This plate is the fixed friction face of a small spring-applied brake round a motor shaft. Heights are from the face that the lining touches.

- Lining: a ring 21 to 26.4 mm across, pressed on with 64 N and passing 0.3 N m into the plate.
- Three M2.5 screws on a 31 mm circle, at 105°, 225° and 345°, clamp the plate on spacers 4 mm across.
- Through the middle turns a hexagonal hub, 20.4 mm over its rounded corners. An 18 mm rotor must pass when the plate is fitted.
- Two M2.5 tie screws run past at 17.25 mm radius, at 135° and 315°.
- The surrounding bore is 37.4 mm. Plastic pegs begin 3.5 mm behind the friction face.
- Dry, up to about 110 °C.
- 2,000 plates a year.

The bore is a compromise between hub and lining. At 21.4 mm it clears the hub's corners by 0.48 mm, more than the 0.1 mm that the screws let the plate shift, and it gives up only 0.2 mm of the lining's inner edge.

The outside is 36.8 mm, 0.3 mm clear of the bore all round. That leaves 1.5 mm of steel outside the 2.7 mm screw holes. The tie screws pass in two open notches 3.2 mm wide, because a closed hole at that radius would break out through the edge.

The load is light, so flatness matters more than strength: the brake works with a small air gap, and a bowed plate would drag. A 2.5 mm plate of DC01 is stiff enough to grind on both faces and stays 1 mm short of the pegs. The outline is flat with no bends, so it is laser-cut and needs no die, then tumbled and ground.

The part in CadQuery (millimetres):

```python
"""Cover plate."""

import cadquery as cq

TIE_PCD = 34.5
TIE_ANGLES = (135, 315)
TIE_NOTCH_W = 3.2
BRAKE_PCD = 31
BRAKE_HOLE = 2.7
BRAKE_SCREW_ANGLES = (105, 225, 345)
PLATE_T = 2.5
COVER_PLATE_D = 36.8
COVER_PLATE_BORE = 21.4


plate = (
    cq.Workplane("XY")
    .circle(COVER_PLATE_D / 2)
    .circle(COVER_PLATE_BORE / 2)
    .extrude(PLATE_T)
)

screw_holes = (
    cq.Workplane("XY")
    .polarArray(BRAKE_PCD / 2, BRAKE_SCREW_ANGLES[0], 360, len(BRAKE_SCREW_ANGLES))
    .circle(BRAKE_HOLE / 2)
    .extrude(PLATE_T)
)

# Notches in a rim, their round ends on a circle.
notches = (
    cq.Workplane("XY")
    .polarArray(TIE_PCD / 2 + TIE_NOTCH_W, TIE_ANGLES[0], 360, len(TIE_ANGLES))
    .slot2D(3 * TIE_NOTCH_W, TIE_NOTCH_W)
    .extrude(PLATE_T)
)

result = plate.cut(screw_holes).cut(notches)
```
